- Sets a chain sprocket's distance from the nearest bearing on a wheel axle, and turns with both.
- Axle: 34.93 mm diameter at this place.
- Bearing: 6207, whose inner ring measures 46.8 mm outside at its face. Its outer ring stands still.
- The sprocket's flat face lies 31 mm from the bearing's face.
- A screw in the axle's end clamps sprocket, spacer and ring together with 12 kN.
- Runs inside a closed, oiled chain case at up to 17 rpm.
- 40 a year.

The 31 mm length is given, and it decides whether the chain runs true, so both ends are faced square.

The outside is 45 mm: below the 46.8 mm of the bearing's inner ring, so the spacer can't touch the part that stands still. The bore is 35.2 mm, which slides over the axle with about a quarter of a millimetre of play. The faces do the locating, so a closer fit would gain nothing.

That leaves a wall of 4.9 mm. I bore it from S235 tube, as a solid bar would mostly become chips. With 0.5 mm chamfers, 491 mm² of face carries the 12 kN at 24 MPa, so mild steel is ample. It is zinc plated.

The model, in CadQuery:

```python
"""Sprocket spacer."""

import cadquery as cq

PLATE = 8
TOOTH_WIDTH = 9
MOTOR_POST_LENGTH = 65
GEARBOX_Z = -(PLATE + MOTOR_POST_LENGTH + PLATE)
GEARBOX_SHOULDER = (45, 12)
PINION_LENGTH = 30
PINION_Z = GEARBOX_SHOULDER[1] + PINION_LENGTH - TOOTH_WIDTH / 2  # its hub stops on the shaft's shoulder
CHAIN_Z = GEARBOX_Z + PINION_Z
AXLE_BEARING = (35, 72, 17)
INNER_BEARING_Z = -PLATE

SPROCKET_SPACER_D, SPROCKET_SPACER_LENGTH = 45, INNER_BEARING_Z - CHAIN_Z - TOOTH_WIDTH / 2


def make_sprocket_spacer(chamfer=0.5):
    return (
        cq.Workplane("XY")
        .circle(SPROCKET_SPACER_D / 2)
        .circle((AXLE_BEARING[0] + 0.2) / 2)
        .extrude(SPROCKET_SPACER_LENGTH)
        .edges("%CIRCLE")
        .chamfer(chamfer)
    )


result = make_sprocket_spacer()
```
